- Closes a servo motor's rear end, carries its rear bearing and seats its encoder. Datum: shaft axis and the bracket's outer face; depths run into the motor. Places are (x, y) as seen from behind, y up.
- Frame: 176 across, its corners cut back to (57, 57); seat at 9 deep, bore 162, sealed. Four M8 bolts at (−45.5, 80) and its quarter turns; a 4 mm dowel at (−77.5, 47).
- Bearing: 62 outside, from 15.5 to 31.5 deep. It must slide as the shaft grows, but not creep round. A 61.6 wave washer, 2.8 high, pushes it with 120 N.
- Encoder: 76 diameter, seat 2 deep, three M3 on a 68 circle from 30°, dowel at (0, 34). Its 29 mm coupling passes through.
- Encoder cover: four M4 on a 104 circle at 45°. Its foot is 98 across with clipped corners, has a 49 wide tab up to y = 58.5, and seals with a gasket.
- Wires outside radius 61 come within 17.4 of the datum.
- About 1,000 N radial, 100 °C, hosed down. 4,000 a year.

Bearing hub, spigot, ribs and encoder seat make one hollow shape, so it is die-cast in A380. The fits are then turned.

The end wall is about 4.5 thick. Eight 3 mm ribs tie the hub to the spigot and stop 13 deep, short of the wires. The hub is 73 outside, 5.5 thick round the bearing.

The bearing seat runs 2.8 past the bearing to a shoulder with a 52 bore. The wave washer lies there, and the coupling passes through. A groove 1.7 deep in the seat takes a 2 mm O-ring, squeezed by 15%: it drags on the outer ring enough to resist creep and still lets it slide.

The spigot is 161.93 in the 162 bore, with its own O-ring squeezed by a quarter. The M8 holes lie outside that ring, so they need no seals. The encoder's cover stands on a pad 0.5 proud, so the face round it stays as cast. The dowel hole sets the encoder's angle.

The part in CadQuery (millimetres):

```python
"""Rear bracket. z = 0 is its outer face, on the pad, and z runs out of the motor, so depths are negative.
FRAME_FRONT, FRAME_REAR, REAR_FACE and REAR_BEARING_AT count from the motor's mounting face, at its other end."""

import math
import cadquery as cq

FLANGE = 176
HALF = FLANGE / 2
STOCK = 0.5  # machining stock on die castings
DRAFT_IN = 3
LEAD_IN, CAST_R = 0.5, 0.8  # chamfers on fits, and blends inside castings
FRAME_FRONT, FRAME_L = -19.5, 224
FRAME_REAR = FRAME_FRONT - FRAME_L
CROWN, SHOULDER = 28, 86  # each face is flat to CROWN from its middle, and falls to SHOULDER at its edge
RELIEF, RELIEF_R, EDGE_R = 57, 16, 2  # the corners are relieved for the bolts that mount the motor
BORE_D = 162
BOLT_AT = (45.5, 80)
BOLT_HOLE = 9
DOWEL_AT = (77.5, 47)
DOWEL_D = 4
DOWEL_L = 10
SPIGOT_D, SPIGOT_BORE_D, SPIGOT_L = BORE_D - 0.07, 154.5, 6
ORING_D = 159
GROOVE_W, GROOVE_FROM = 2.65, 1.5
RIBS, RIB_T = 8, 3
REAR_T, REAR_PROUD, PAD_H = 9, 0.5, 0.5  # the encoder's cover stands on a machined pad
REAR_FACE = FRAME_REAR - REAR_T
REAR_BEARING = (30, 62, 16)  # 6206
REAR_BEARING_AT = -221  # its front face
WAVE_H = 2.8
REAR_HUB_END = REAR_FACE - REAR_BEARING_AT
REAR_SHOULDER = REAR_HUB_END + REAR_BEARING[2] + WAVE_H
CREEP_GROOVE_DEEP = 1.7  # an O-ring in the seat lets the outer ring slide but not creep round
CREEP_RING_AT = REAR_HUB_END + REAR_BEARING[2] / 2
REAR_WALL, REAR_HUB_D, REAR_HOLE_D, REAR_WELL_D, REAR_BOSS_D, REAR_RIB_TO = 4.5, 73, 52, 60, 8, -13
BASE_D = 76
BASE_SEAT = -2
BASE_PCD = 68
BASE_SCREW_START = 30
BASE_DOWEL_AT = (0, BASE_PCD / 2)  # the encoder fits in one position only, so its stored angle holds after a refit
HOOD_FLANGE = 98
HOOD_CLIP = 17
HOOD_PCD = 104
HOOD_TAB_W = 49
TOWER_TO = 58.5


def chamfered(points):
    """A profile of (r, z) points; a third number cuts that corner off by so much."""
    out = []
    for k, (r, z, *cut) in enumerate(points):
        for other in (points[k - 1], points[(k + 1) % len(points)]) if cut else ():
            share = cut[0] / math.dist((r, z), other[:2])
            out.append((r + (other[0] - r) * share, z + (other[1] - z) * share))
        if not cut:
            out.append((r, z))
    return out


def revolved(points):
    """The solid whose half section, in (r, z) points, is revolved about z."""
    return cq.Workplane("XZ").polyline(chamfered(points)).close().revolve(360, (0, 0, 0), (0, 1, 0))


def turned_by(point, degrees):
    a = math.radians(degrees)
    return point[0] * math.cos(a) - point[1] * math.sin(a), point[0] * math.sin(a) + point[1] * math.cos(a)


def ring_of(point, count, start=0):
    return [turned_by(point, start + 360 * k / count) for k in range(count)]


def lean(height):
    """How far a drafted wall moves over its height."""
    return abs(height) * math.tan(math.radians(DRAFT_IN))


def rounded_outline(points, z):
    """An outline at height z from (x, y) corners; a third number rounds that corner."""
    outline = cq.Workplane("XY", origin=(0, 0, z))
    for k, (x, y, *radius) in enumerate(points):
        here = cq.Vector(x, y)
        back, on = ((cq.Vector(*p[:2]) - here).normalized() for p in (points[k - 1], points[(k + 1) % len(points)]))
        half = back.getAngle(on) / 2
        run = radius[0] / math.tan(half) if radius else 0
        start, stop = here + back * run, here + on * run
        outline = outline.lineTo(start.x, start.y) if k else outline.moveTo(start.x, start.y)
        if radius:
            crest = here + (back + on).normalized() * (radius[0] / math.sin(half) - radius[0])
            outline = outline.threePointArc((crest.x, crest.y), (stop.x, stop.y))
    return outline.close()


def octagon(across, clip):
    return [p for a in (0, 90, 180, 270) for p in (turned_by((across / 2, across / 2 - clip), a), turned_by((across / 2 - clip, across / 2), a))]


def body_outline(proud=0):
    """Corners of the body's section: four crowned faces between four relieved corners."""
    half = [(HALF, CROWN), (SHOULDER + proud, RELIEF + proud, EDGE_R)]
    side = [(x, -y, *r) for x, y, *r in half[::-1]] + half + [(RELIEF + proud, RELIEF + proud, RELIEF_R)]
    return [(*turned_by(p, angle), *p[2:]) for angle in (0, 90, 180, 270) for p in side]


def hood_flange_outline(top=TOWER_TO):
    flange = [(x, y, 5) for x, y in octagon(HOOD_FLANGE, HOOD_CLIP)]
    return flange[:2] + [(HOOD_TAB_W / 2, HOOD_FLANGE / 2, 2), (HOOD_TAB_W / 2, top, 2), (-HOOD_TAB_W / 2, top, 2), (-HOOD_TAB_W / 2, HOOD_FLANGE / 2, 2)] + flange[2:]


def spigot_profile(face):
    """A bracket's spigot with its O-ring groove, from its end to the face that seats on the frame."""
    r, root, groove = SPIGOT_D / 2, ORING_D / 2, face - GROOVE_FROM
    return [(r, face - SPIGOT_L, LEAD_IN), (r, groove - GROOVE_W), (root, groove - GROOVE_W), (root, groove), (r, groove), (r, face)]


BOLTS = ring_of(BOLT_AT, 4)
REAR_BOLTS = [(-x, y) for x, y in BOLTS]  # the same four lines, seen from behind
REAR_DOWEL_AT = (-DOWEL_AT[0], DOWEL_AT[1])
HOOD_SCREWS = ring_of((HOOD_PCD / 2, 0), 4, 45)
BASE_SCREWS = ring_of((BASE_PCD / 2, 0), 3, BASE_SCREW_START)
TAP_DRILL = {2.5: 2.05, 3: 2.5, 4: 3.3, 5: 4.2, 6: 5, 8: 6.8}
PITCH = {2.5: 0.45, 3: 0.5, 4: 0.7, 5: 0.8, 6: 1, 8: 1.25}
HOOD_TAP = 8
BASE_TAP = 6.5
DOWEL_DEEP = DOWEL_L / 2 + 1


def drilled_depth(size, thread):
    return thread + 2.5 * PITCH[size]


def tapped_hole(size, thread):
    """A blind tapped hole under z = 0: the thread at its major diameter, then the tap drill and its point."""
    r, deep = TAP_DRILL[size] / 2, drilled_depth(size, thread)
    return revolved([(0, 0), (size / 2, 0), (size / 2, -thread), (r, -thread), (r, -deep), (0, -deep - r * math.tan(math.radians(20)))])


def dowel_hole(d):
    return revolved([(0, 0), (d / 2, 0), (d / 2, -DOWEL_DEEP), (d / 2 - 0.1, -DOWEL_DEEP), (d / 2 - 0.1, -DOWEL_DEEP - 1), (0, -DOWEL_DEEP - 1.7)])


def inside_corners(solid):
    """The sharp hollow edges of a casting."""
    sides = [(edge, face) for face in solid.Faces() for edge in face.Edges()]
    corners = []
    for edge in solid.Edges():
        middle = edge.positionAt(0.5)
        normals = [face.normalAt(middle).normalized() for side, face in sides if side.isSame(edge)]
        if len(normals) < 2 or math.degrees(normals[0].getAngle(normals[1])) <= 50:
            continue
        # a step out of one face and back behind the other stays in the metal only at a hollow edge
        if solid.isInside(middle + (normals[0] - normals[1]) * 0.01):
            corners.append(edge)
    return corners


def at_points(shape, points, z=0):
    """Copies of a shape at (x, y) points on the level z."""
    return cq.Workplane("XY", origin=(0, 0, z)).pushPoints(points).eachpoint(lambda loc: shape.moved(loc), True)


FAR = 130  # beyond every corner


def rear_bracket_casting():
    """As it leaves the die, which parts at the face that seats on the frame."""
    face, end, hub = -REAR_T - STOCK, -REAR_T - SPIGOT_L - STOCK, REAR_HUB_END - STOCK
    inner, bore, hole, shoulder = SPIGOT_BORE_D / 2, REAR_BEARING[1] / 2 - STOCK, REAR_HOLE_D / 2 - STOCK, REAR_SHOULDER - STOCK
    rib_l, rib_h = inner - REAR_HUB_D / 2 + 1, -REAR_RIB_TO - REAR_WALL + 1
    rib = (
        cq.Workplane("XY")
        .rect(rib_l, RIB_T)
        .workplane(offset=rib_h)
        .rect(rib_l + 2 * lean(rib_h), RIB_T + 2 * lean(rib_h))
        .loft()
        .val()
    )
    ribs = (
        cq.Workplane("XY", origin=(0, 0, REAR_RIB_TO))
        .polarArray((inner + REAR_HUB_D / 2) / 2, 0, 360, RIBS)
        .eachpoint(lambda loc: rib.moved(loc), True)
    )
    boss = cq.Solid.makeCone(REAR_BOSS_D / 2, REAR_BOSS_D / 2 + lean(REAR_RIB_TO + REAR_WALL), -REAR_RIB_TO - REAR_WALL)
    casting = (
        rounded_outline(body_outline(REAR_PROUD), face).extrude(-face - PAD_H, taper=1.6)
        .union(rounded_outline(hood_flange_outline(), -PAD_H).extrude(PAD_H + STOCK, taper=DRAFT_IN))
        .union(revolved([(0, face), (SPIGOT_D / 2 + STOCK + 0.3, face), (SPIGOT_D / 2 + STOCK, end), (0, end)]))
        .cut(revolved([(0, end), (0, -REAR_WALL), (inner - lean(end + REAR_WALL), -REAR_WALL, 1.5), (inner, end)]))
        .union(revolved([(0, -REAR_WALL), (BASE_D / 2 + REAR_WALL - 1, -REAR_WALL), (REAR_HUB_D / 2 + 1, -REAR_WALL - 3.5), (REAR_HUB_D / 2, hub), (0, hub)]))
        .union(ribs)
        .union(at_points(boss, HOOD_SCREWS, REAR_RIB_TO))
        .cut(revolved([(0, STOCK), (BASE_D / 2 - STOCK, STOCK), (BASE_D / 2 - STOCK - 0.3, BASE_SEAT + STOCK), (REAR_WELL_D / 2, BASE_SEAT + STOCK),
                       (REAR_WELL_D / 2 - 0.5, face, 1), (hole - 0.2, face), (hole + 0.1, shoulder), (bore - 0.6, shoulder), (bore + 0.2, hub), (0, hub)]))
    )
    return casting.newObject(inside_corners(casting.solids().val())).fillet(CAST_R)


REAR_BORE_CUT = [(REAR_HUB_D / 2 + 2, REAR_HUB_END), (REAR_BEARING[1] / 2 + 0.005, REAR_HUB_END, 0.8), (REAR_BEARING[1] / 2 + 0.005, REAR_SHOULDER), (REAR_HOLE_D / 2, REAR_SHOULDER),
                 (REAR_HOLE_D / 2, BASE_SEAT), (BASE_D / 2, BASE_SEAT), (BASE_D / 2, 0, LEAD_IN), (FAR, 0)]

end = -REAR_T - SPIGOT_L
bracket = (
    rear_bracket_casting()
    .cut(revolved([*REAR_BORE_CUT, (FAR, 2), (0, 2), (0, REAR_HUB_END - 2), (REAR_HUB_D / 2 + 2, REAR_HUB_END - 2)]))
    .cut(revolved([(SPIGOT_BORE_D / 2 - 2, end), *spigot_profile(-REAR_T), (FAR, -REAR_T), (FAR, end - 2), (SPIGOT_BORE_D / 2 - 2, end - 2)]))
    .cut(cq.Workplane("XY").pushPoints(REAR_BOLTS).circle(BOLT_HOLE / 2).extrude(FAR, both=True))
    .cut(dowel_hole(DOWEL_D + 0.1).rotate((0, 0, 0), (1, 0, 0), 180).translate((*REAR_DOWEL_AT, -REAR_T)))
    .cut(at_points(tapped_hole(4, HOOD_TAP).val(), HOOD_SCREWS))
    .cut(at_points(tapped_hole(3, BASE_TAP).val(), BASE_SCREWS, BASE_SEAT))
    .cut(dowel_hole(DOWEL_D - 0.02).translate((*BASE_DOWEL_AT, BASE_SEAT)))
    .cut(cq.Workplane("XY", origin=(0, 0, CREEP_RING_AT)).cylinder(GROOVE_W, REAR_BEARING[1] / 2 + CREEP_GROOVE_DEEP))
)

result = bracket
```
